We need 300 rear covers a year for a wafer pre-aligner. The cover closes the back of the drive box and comes off for work on the valves. A fan draws air down through the box, so open joints are unwelcome. It is wiped with isopropanol and loaded only by hands.

Take the middle of the box's rear plane, at the mounting face, as datum. The base plate's rear edge lies in this plane and is 10 mm high; its corners are nearly square. The top plate lies 160 to 165 mm up, 0.2 mm inside the plane, with corners cut 29 mm at 45°.

Two corner posts have faces at 45°. Their M4 threads lie 100.5 mm to either side, 14.5 mm forward, 43 and 130 mm up. Four more M4 threads lie in the rear plane, 50 mm to either side, 20.5 and 152.5 mm up. The side covers end in strips flush with the posts' faces, outside the posts, and this cover must hold them.

One sheet can close the back and hold the side covers too, if its ends follow the posts. I laser-cut it from 1.2 mm DC01 and bend a wing at 45° on each side. The wings are screwed to the posts and lie over the side covers' strips, which then need no screws of their own.

The base plate's corners stand out under the wings, so the wings end 10.2 mm up. Between them a skirt 166 mm wide goes down to 7 mm and laps the base's edge by 3 mm, which covers that joint. The upper edge is at 165 mm and hides the top plate's edge.

The flat between the wings is about 170 mm wide, so four screws hold its middle as well. All holes are 4.5 mm, which gives an M4 screw 0.25 mm each way. Each wing has a notch of 4 x 1.2 mm in its top edge, beside the bend.

The outer edges are broken 0.25 mm by brushing, because hands take hold there; then the cover is nickel-plated.

CAD program (build123d, mm):

```python
"""Rear cover. Origin at the brief's datum; the outside looks toward -y, so FRONT here points to the box's rear, and +y points forward into the box."""

import math
from build123d import *

UP = (0, 0, 1)
FRONT = (0, -1, 0)
SIDES = (1, -1)


def span(size, middle=0):
    return middle - size / 2, middle + size / 2


def on_y(y, points):
    return [(x, y, z) for x, z in points]


CLEAR = {2: 2.4, 2.5: 2.9, 3: 3.4, 4: 4.5, 5: 5.5, 6: 6.6}
BASE_W = 230
BASE_L = 320
BASE_T = 10
HALF_W, HALF_L = BASE_W / 2, BASE_L / 2
TOP_Z, CORNER = 165, 29
POST_X = 97
POST_Y = 142
POST_FACE = (HALF_W + HALF_L - CORNER - POST_X - POST_Y) / math.sqrt(2)
SKIN = 1.2
GAP = 0.2
BRUSHED_EDGE = 0.25  # brushing breaks the cover's cut edges so far; drawn as a chamfer, on the side that a hand meets
SKIRT_Z = 7
SKIRT_R = 2
END_SKIRT = 166
WING_SCREW_Z, WING_NOTCH = (43, 130), (4, 1.2)  # the notch in a wing's top edge, beside the bend: wide, deep
COVER_SCREW_Z = (20.5, 152.5)
REAR_SCREW_X = 50


def seat(at, out, x_dir=None):
    """The place of a part whose own z axis points along out."""
    return Plane(origin=at, z_dir=out, x_dir=x_dir).location


def boss(points, along, d, length, mode=Mode.ADD):
    with Locations(*[seat(p, along) for p in points]):
        Cylinder(d / 2, length, align=(Align.CENTER, Align.CENTER, Align.MIN), mode=mode)


def bore(points, along, d, depth):
    """Through holes, or flat-bottomed ones."""
    boss(points, along, d, depth, Mode.SUBTRACT)


def prism(section, axis, limits, mode=Mode.ADD):
    """Extrudes a section between two coordinates. It is drawn in y, z for "X"; x, z for "Y"; x, y for "Z"."""
    low, high = sorted(limits)
    plane = {"X": Plane.YZ.offset(low), "Y": Plane.XZ.offset(-high), "Z": Plane.XY.offset(low)}[axis]
    extrude(plane * section, amount=high - low, dir=plane.z_dir, mode=mode)


def rectangle(u, v, radius=0, corner=0):
    with BuildSketch() as section:
        with Locations((sum(u) / 2, sum(v) / 2)):
            Rectangle(abs(u[1] - u[0]), abs(v[1] - v[0]))
        if radius:
            fillet(section.vertices(), radius)
        if corner:
            chamfer(section.vertices(), corner)
    return section.sketch


def folded(points, t):
    """The section of a sheet whose middle runs through points; every bend has an inside radius of t."""
    points = [Vector(p) for p in points]
    ways = [(b - a).normalized() for a, b in zip(points, points[1:])]
    with BuildSketch() as section:
        with BuildLine():
            ends = []
            for side in SIDES:
                offs = [Vector(-w.Y, w.X) * (side * t / 2) for w in ways]
                here = start = points[0] + offs[0]
                for corner, a, b, off_a, off_b in zip(points[1:], ways, ways[1:], offs, offs[1:]):
                    back = 1.5 * t * math.tan(math.radians(a.get_angle(b)) / 2)
                    Line(here, corner - a * back + off_a)
                    here = corner + b * back + off_b
                    TangentArc(corner - a * back + off_a, here, tangent=a)
                Line(here, points[-1] + offs[-1])
                ends.append((start, points[-1] + offs[-1]))
            for a, b in zip(*ends):
                Line(a, b)
        make_face()
    return section.sketch


def brushed(outside):
    """Breaks the rim of the sheet's skin that looks this way, over its bends too. Screw holes lie under their heads and stay as cut."""
    skin, rim = [max((f for f in faces() if f.normal_at().dot(Vector(outside)) > 0.999), key=lambda f: f.area)], []
    for face in skin:
        for edge in face.edges():
            other = next(f for f in faces() if f != face and edge in f.edges())
            if other.normal_at(edge @ 0.5).dot(face.normal_at(edge @ 0.5)) < 0.999:
                rim.append(edge)
            elif other not in skin:
                skin.append(other)
    chamfer([edge for edge in rim if not edge.is_closed or edge.radius > CLEAR[4]], BRUSHED_EDGE)


screws = [(s * REAR_SCREW_X, z) for s in SIDES for z in COVER_SCREW_Z]

knee = HALF_W - CORNER + SKIN / 2 * math.tan(math.radians(22.5))
path = [(-knee - CORNER, CORNER - SKIN / 2), (-knee, -SKIN / 2), (knee, -SKIN / 2), (knee + CORNER, CORNER - SKIN / 2)]
with BuildPart() as cover:
    prism(folded(path, SKIN), "Z", (BASE_T + GAP, TOP_Z))
    prism(rectangle(span(END_SKIRT), (SKIRT_Z, 2 * BASE_T), radius=SKIRT_R), "Y", (-SKIN, 0))
    for s in SIDES:
        bore([(s * POST_X, HALF_L - POST_Y, z) for z in WING_SCREW_Z], (s, -1, 0), CLEAR[4], 2 * POST_FACE)
        with Locations(seat((s * knee, -SKIN / 2, TOP_Z), UP, (s, 1, 0)) * Pos(SKIN, 0)):
            Box(WING_NOTCH[0], 2 * SKIN, WING_NOTCH[1], align=(Align.MIN, Align.CENTER, Align.MAX), mode=Mode.SUBTRACT)
    if screws:
        bore(on_y(0, screws), FRONT, CLEAR[4], SKIN)
    brushed(FRONT)

result = cover.part
```
